A robot's connector panel, 310 x 156 mm and 4 mm thick, closes a window in the side of its cast base. This part keeps carton dust and spilt vegetable oil out of the electrical room behind it. The window is left as cast, 270 x 118 mm with 10 mm corner radii, in a face that is milled flat round it. Six M6 screws hold the panel: four at the corners of a 292 x 138 mm rectangle and two midway along its long sides, all centred on the window. A circuit board, 138 x 74 mm, hangs behind the panel and comes out through the window with it for service. 400 a year are wanted.

Oil rules out natural rubber, and NBR stands it. A flat seal suits a milled face and a stiff 4 mm panel, and it needs no groove in the casting.

The sheet is 2 mm thick and is squeezed to 1.6 mm. A fifth of its thickness evens out small faults in the faces.

Outside, the seal follows the panel's edge. Its opening is 274 x 120 mm, slightly larger than the cast window, so that no rubber hangs into the way of the board. This leaves a rim 18 mm wide with the screws on its middle line, and 5.7 mm of rubber on either side of each 6.6 mm hole. The screws also hold the seal in place while the panel goes on.

At this number a laser cuts it from sheet without a punching tool.

CAD program (CadQuery, mm):

```python
"""Panel gasket."""

import cadquery as cq

CLEAR = {3: 3.4, 4: 4.5, 5: 5.5, 6: 6.6, 8: 9, 10: 11, 12: 13.5, 16: 17.5, 20: 22}
GASKET_T = 2


def grid(w, h):
    return [(a * w / 2, b * h / 2) for a in (-1, 1) for b in (-1, 1)]


PANEL_W = 310
PANEL_H = 156
PANEL_BOLTS = grid(292, 138) + [(0, -69), (0, 69)]


def oblong(w, h, r, thickness):
    return (
        cq.Workplane("XY")
        .box(w, h, thickness, centered=(True, True, False))
        .edges("|Z")
        .fillet(r)
    )


thickness = GASKET_T
window = oblong(PANEL_W - 36, PANEL_H - 36, 10, thickness)

result = (
    oblong(PANEL_W, PANEL_H, 8, thickness)
    .cut(window)
    .faces(">Z")
    .workplane(origin=(0, 0, thickness))
    .pushPoints(PANEL_BOLTS)
    .hole(CLEAR[6])
)
```
